Please design the upright of a golf-cart umbrella holder. It takes straight grips of 25 to 40 mm and locks at a chosen tilt. It stands in rain; 50,000 a year.

Datum: where the tilt axis crosses the grip's axis, in your tooth-root plane. The mating disc is 42 mm across, with 12 pointed radial V teeth 4 mm high at the rim, one straight up, its roots 4.5 mm from yours. An M6 screw on the tilt axis pulls on a nut, 10 mm across flats and 5.2 thick. Its tip ends 10.5 mm behind your root plane, or 6 mm when slackened, with three threads still engaged.

A thumb screw runs in a flanged M8 bush (10 × 10 mm, flange 12.5 × 1.5), square to both axes and 108.5 mm up. Its head stops 32 mm from the grip's axis.

Mouth: 220 mm up at most. Loads: 50 N sideways there, 940 N outward on the bush.

A 40 mm grip has to reach the floor of a bore that also needs draft. At 0.5 degrees, 44.5 mm at the mouth becomes 41.7 mm at the floor, 162 mm down, which still passes it. I injection mould the piece in PA6-GF30, split lengthwise through the boss, with a long core for the bore.

The bush is moulded in with its flange on the bore's side, so the thrust presses it into the plastic: 940 N / 44 mm² = 21 MPa. A flat in the bore lies flush with the flange, clear of the grip.

The disc's rim sweeps out into a hood under the tube. A top rib, side gussets and a stay carry the wind's load from the tube to rim and hub. The tooth roots are relieved by 0.25 mm.

The nut lies 2 mm behind the root plane, so 4 mm of thread stays engaged when slackened. Crush ribs 9.7 mm apart grip its 10 mm flats.

A 5 mm hole drains the floor.

The part in CadQuery (millimetres):

```python
"""Tube."""

from math import cos, radians, tan
import cadquery as cq

DRAFT = 1
LONG_DRAFT = 0.5
SLOPE, LONG_SLOPE = tan(radians(DRAFT)), tan(radians(LONG_DRAFT))
WALL, RIB = 2.5, 2
EDGE_R, ROOT_R, BREAK_R = 1, 0.8, 0.5
M6 = 6
M6_NUT = 5.2
DISC_R, DISC_RIBS, RIB_SUNK = 21, 6, 2
TEETH, TOOTH_H = 12, 4
RELIEF_W, RELIEF_DEPTH = 1.2, 0.25  # the roots clear the pointed crests, so that the flanks seat
TOOTH_STEP, MESH_H = 360 / TEETH, TOOTH_H + 2 * RELIEF_DEPTH
DISC_FLOOR, PIVOT_HOLE = 1.2, 6.4
TUBE_FOOT, TUBE_L, FOOT_D, MOUTH_D = 25, 165, 48, 49
TUBE_TOP = TUBE_FOOT + TUBE_L
BORE_D, TUBE_FLOOR, FLOOR_CROWN = 44.5, 3, 0.8  # takes umbrella grips of 25 to 40
DRAIN_D, DRAIN_X = 5, 16  # lets rain out of the socket
LIP_D, RING_D, RING_DEPTHS, BEAD, SEAM = 52.5, 51.5, (48, 69.5), 2, 0.2
BOSS_D, BOSS_OUT, BOSS_Z, BOSS_LEAD_D, BOSS_ROOT_R = 16, 32, 108.5, 12, 2
INSERT_D, INSERT_L, INSERT_SUNK = 10, 10, 1.5  # knurled brass M8 insert, moulded into the boss
FLANGE_D, FLANGE_T = 12.5, 1.5  # its flange lies on the bore's side and takes the screw's thrust
LAND_W, LAND_OUT = 14, BOSS_OUT - INSERT_SUNK - INSERT_L  # a flat in the bore, flush with the flange
WEB, TOP_RIB = 4.5, 3.5
TUBE_DISC_DEPTH, HOOD_DEPTH, HOOD_FROM = 12.5, 24, 9
GUSSET_Z, GUSSET_ROOT_W, GUSSET_TIP_W, GUSSET_REACH = 16, 39, 23, 18
HUB_D, POCKET_MOUTH = 16, 11
NUT_SEAT, POCKET_FLATS = 2, 10.2  # the pivot nut lies on the floor of the hub's pocket
CRUSH_D, CRUSH_FLATS = 0.8, 9.7  # it is pressed in between crush ribs
M8 = 8
M8_CLEAR = 9
BOSS_FACE = cq.Plane(origin=(0, -BOSS_OUT, BOSS_Z), xDir=(0, 0, 1), normal=(0, -1, 0))
INSERT_FACE = cq.Plane(origin=(0, -LAND_OUT, BOSS_Z), xDir=(0, 0, 1), normal=(0, -1, 0))
DISC_PLACE = cq.Location(cq.Plane.named("YZ"))


def toothed_disc(depth):
    """A disc under z = 0 with pointed teeth on top; their flanks run to one point, so that two discs bear fully."""
    half = radians(TOOTH_STEP / 2)
    side, rise = DISC_R * tan(half), TOOTH_H / 2 * (1 + 1 / cos(half))
    root, shoulder = -TOOTH_H / 2, RELIEF_W / 2
    vee = [
        (0, root - RELIEF_DEPTH),
        (shoulder, root + shoulder * rise / side),
        (2 * side, root + 2 * rise),
        (-2 * side, root + 2 * rise),
        (-shoulder, root + shoulder * rise / side),
    ]
    near, far = 0.05, 2  # it runs on past the crests and the rim
    groove = (
        cq.Workplane("YZ", origin=(near * DISC_R, 0, 0))
        .polyline([(near * y, near * z) for y, z in vee]).close()
        .workplane(offset=(far - near) * DISC_R)
        .polyline([(far * y, far * z) for y, z in vee]).close()
        .loft(ruled=True)
        .translate((0, 0, MESH_H / 2))
    )
    disc = (
        cq.Workplane("XZ")
        .polyline([
            (M6 / 2, -depth),
            (DISC_R - depth * SLOPE, -depth),
            (DISC_R, 0),
            (DISC_R - MESH_H * SLOPE, MESH_H),
            (M6 / 2, MESH_H / 2 * (1 + M6 / 2 / DISC_R)),
        ])
        .close()
        .revolve(360, (0, 0, 0), (0, 1, 0))
    )
    grooves = [groove.rotate((0, 0, 0), (0, 0, 1), i * TOOTH_STEP).val() for i in range(TEETH)]
    return cq.Workplane(obj=disc.val().cut(*grooves).clean())


def disc_hollow(depth, hub_d):
    """The room between rim, hub and ribs in the back of a disc, with the pivot hole."""
    rim, hub, reach = DISC_R - WALL, hub_d / 2, HOOD_DEPTH + WALL
    hollow = (
        cq.Workplane("XZ")
        .polyline([
            (0, -depth),
            (0, -reach),
            (rim + reach * SLOPE, -reach),
            (rim, -DISC_FLOOR),
            (hub + depth * SLOPE, -DISC_FLOOR),
            (hub, -depth),
        ])
        .close()
        .revolve(360, (0, 0, 0), (0, 1, 0))
    )
    rib_h = depth - RIB_SUNK
    narrowing = 2 * rib_h * LONG_SLOPE
    rib = (
        cq.Workplane("XY", origin=(DISC_R / 2 + RIB, 0, 0))
        .rect(DISC_R, RIB)
        .workplane(offset=-rib_h)
        .rect(DISC_R - narrowing, RIB - narrowing)
        .loft(ruled=True)
    )
    for i in range(DISC_RIBS):
        hollow = hollow.cut(rib.rotate((0, 0, 0), (0, 0, 1), i * 360 / DISC_RIBS))
    hollow = hollow.edges(">Z").fillet(ROOT_R)
    pivot_r, end_r = PIVOT_HOLE / 2, PIVOT_HOLE / 2 + reach * SLOPE
    pivot = (
        cq.Workplane("XZ")
        .polyline([(0, -reach), (end_r, -reach), (pivot_r, 0), (end_r, reach), (0, reach)])
        .close()
        .revolve(360, (0, 0, 0), (0, 1, 0))
    )
    return hollow.union(pivot)


def hood_stay():
    """The rib under the hood, which carries the top rib's load down to the hub"""
    hub, hood = HUB_D / 2 - BREAK_R, DISC_R - WALL + EDGE_R
    tip = WALL / 2 - HOOD_DEPTH * LONG_SLOPE
    drafted = (
        cq.Workplane("XY")
        .polyline([(0, -WALL / 2), (0, WALL / 2), (-HOOD_DEPTH, tip), (-HOOD_DEPTH, -tip)])
        .close()
        .extrude(DISC_R)
    )
    return (
        cq.Workplane("XZ", origin=(0, WALL, 0))
        .polyline([(0, hub), (0, hood), (WALL - HOOD_DEPTH, hood), (BREAK_R - TUBE_DISC_DEPTH, hub)])
        .close()
        .extrude(2 * WALL)
        .intersect(drafted)
    )


def make_boss_insert():
    flange = cq.Workplane("XY").circle(FLANGE_D / 2).circle(M8 / 2).extrude(FLANGE_T)
    body = cq.Workplane("XY").circle(INSERT_D / 2).circle(M8 / 2).extrude(INSERT_L)  # knurl drawn plain
    return flange.union(body)


# toothed disc, whose rim sweeps out into a hood under the socket
sweep_back = (
    cq.Workplane("XZ", origin=(0, DISC_R, 0))
    .polyline([
        (-HOOD_DEPTH, DISC_R),
        (-HOOD_DEPTH, -DISC_R),
        (-TUBE_DISC_DEPTH, -DISC_R),
        (-TUBE_DISC_DEPTH, HOOD_FROM),
    ])
    .close()
    .extrude(2 * DISC_R)
    .edges(cq.selectors.NearestToPointSelector((-TUBE_DISC_DEPTH, 0, HOOD_FROM)))
    .fillet(WALL)
)
tube = (
    cq.Workplane(obj=toothed_disc(HOOD_DEPTH).val().moved(DISC_PLACE))
    .cut(sweep_back)
    .edges("not %LINE")
    .filter(lambda e: e.Center().x < -WALL)
    .fillet(BREAK_R)
)

# socket with lip, rings and boss
socket = (
    cq.Workplane("XZ")
    .polyline([
        (0, TUBE_FOOT - FLOOR_CROWN),
        (FOOT_D / 2, TUBE_FOOT),
        (MOUTH_D / 2, TUBE_TOP),
        (0, TUBE_TOP),
    ])
    .close()
    .revolve(360, (0, 0, 0), (0, 1, 0))
    .edges("%CIRCLE")
    .edges("<Z")
    .fillet(BREAK_R)
)
for bead_d, depth in [(LIP_D, BEAD / 2)] + [(RING_D, depth) for depth in RING_DEPTHS]:
    bead = (
        cq.Workplane("XZ", origin=(0, 0, TUBE_TOP - depth))
        .moveTo(0, -BEAD / 2)
        .lineTo((bead_d - BEAD) / 2, -BEAD / 2)
        .threePointArc((bead_d / 2, 0), ((bead_d - BEAD) / 2, BEAD / 2))
        .lineTo(0, BEAD / 2)
        .close()
        .revolve(360, (0, 0, 0), (0, 1, 0))
    )
    socket = socket.union(bead)
boss = cq.Workplane(BOSS_FACE).circle(BOSS_D / 2).extrude(-BOSS_OUT)
socket = socket.union(boss).edges("%BSPLINE").fillet(BOSS_ROOT_R)
socket = socket.faces("<Y").edges().fillet(EDGE_R)

# parting seam down both sides, drawn as an even ridge
foot, mouth = FOOT_D / 2 + SEAM, MOUTH_D / 2 + SEAM
low, high = TUBE_FOOT + EDGE_R, TUBE_TOP - BEAD / 2
seam = (
    cq.Workplane("YZ", origin=(-SEAM, 0, 0))
    .polyline([(-foot, low), (foot, low), (mouth, high), (-mouth, high)])
    .close()
    .extrude(2 * SEAM)
)
tube = tube.union(socket.union(seam))

# web, top rib and side gussets
web_end = DISC_R - WEB * SLOPE
web = (
    cq.Workplane("XY")
    .polyline([(0, -DISC_R), (0, DISC_R), (-WEB, web_end), (-WEB, -web_end)])
    .close()
    .extrude(TUBE_FOOT + WALL)
)
tube = (
    tube.union(web)
    .edges(cq.selectors.BoxSelector((-WEB - 1, -DISC_R - 1, TUBE_FOOT - EDGE_R), (1, DISC_R + 1, TUBE_FOOT)))
    .edges("not %CIRCLE")
    .fillet(ROOT_R)
)
rib_l = HOOD_DEPTH - EDGE_R
rib_end = TOP_RIB / 2 - rib_l * LONG_SLOPE
top_rib = (
    cq.Workplane("XY", origin=(0, 0, DISC_R - EDGE_R))
    .polyline([(0, -TOP_RIB / 2), (0, TOP_RIB / 2), (-rib_l, rib_end), (-rib_l, -rib_end)])
    .close()
    .extrude(TUBE_FOOT - DISC_R + WALL)
)
gussets = (
    cq.Workplane("YZ", origin=(-WEB, 0, GUSSET_Z))
    .rect(GUSSET_ROOT_W, WALL - 2 * WEB * SLOPE)
    .workplane(offset=WEB - GUSSET_REACH)
    .rect(GUSSET_TIP_W, WALL - 2 * GUSSET_REACH * SLOPE)
    .loft(ruled=True)
)
tube = tube.union(top_rib).union(gussets)

# bore, and its flat, which is square to the boss at the flange and drafted below it
bore_foot = TUBE_FOOT + TUBE_FLOOR
bore = (
    cq.Workplane("XZ")
    .polyline([
        (0, bore_foot),
        (BORE_D / 2 - (TUBE_L - TUBE_FLOOR) * LONG_SLOPE, bore_foot),
        (BORE_D / 2, TUBE_TOP),
        (0, TUBE_TOP),
    ])
    .close()
    .revolve(360, (0, 0, 0), (0, 1, 0))
    .faces("<Z")
    .edges("%CIRCLE")
    .fillet(EDGE_R)
)
tube = tube.cut(bore).faces(">Z").edges(cq.selectors.RadiusNthSelector(0)).fillet(EDGE_R)
floor, low, high = TUBE_FOOT + WALL, BOSS_Z - LAND_W / 2, BOSS_Z + LAND_W / 2
land = (
    cq.Workplane("YZ", origin=(-LAND_W / 2, 0, 0))
    .polyline([
        (-BORE_D / 2, floor),
        ((low - floor) * LONG_SLOPE - LAND_OUT, floor),
        (-LAND_OUT, low),
        (-LAND_OUT, high),
        (-BORE_D / 2, BOSS_Z + LAND_W),
    ])
    .close()
    .extrude(LAND_W)
)
tube = tube.union(land)

# drain, and the insert's room behind the boss's lip
tube = (
    tube.copyWorkplane(cq.Workplane("XY", origin=(DRAIN_X, 0, TUBE_FOOT + TUBE_FLOOR)))
    .pushPoints([(0, 0)])
    .hole(DRAIN_D, 2 * TUBE_FLOOR)
)
tube = (
    tube.copyWorkplane(cq.Workplane(BOSS_FACE))
    .pushPoints([(0, 0)])
    .cskHole(M8_CLEAR, BOSS_LEAD_D, 120, BOSS_OUT)
)
tube = tube.cut(cq.Workplane(obj=make_boss_insert().val().moved(cq.Location(INSERT_FACE))))

# ribbed hollow, and the pocket for an ISO 4032 M6 nut with its lead-in
tube = tube.cut(cq.Workplane(obj=disc_hollow(TUBE_DISC_DEPTH, HUB_D).val().moved(DISC_PLACE)))
pocket_d, pocket_mouth_d = POCKET_FLATS / cos(radians(30)), POCKET_MOUTH / cos(radians(30))
pocket = (
    cq.Workplane("YZ", origin=(-NUT_SEAT, 0, 0))
    .polygon(6, pocket_d)
    .workplane(offset=-M6_NUT)
    .polygon(6, pocket_d)
    .workplane(offset=NUT_SEAT + M6_NUT - TUBE_DISC_DEPTH)
    .polygon(6, pocket_mouth_d)
    .loft(ruled=True)
)
crush_ribs = (
    cq.Workplane("YZ", origin=(-NUT_SEAT, 0, 0))
    .polarArray((CRUSH_FLATS + CRUSH_D) / 2, 30, 360, 6)
    .circle(CRUSH_D / 2)
    .extrude(EDGE_R - M6_NUT)
)
tube = tube.cut(pocket).union(crush_ribs).union(hood_stay())

result = tube
```
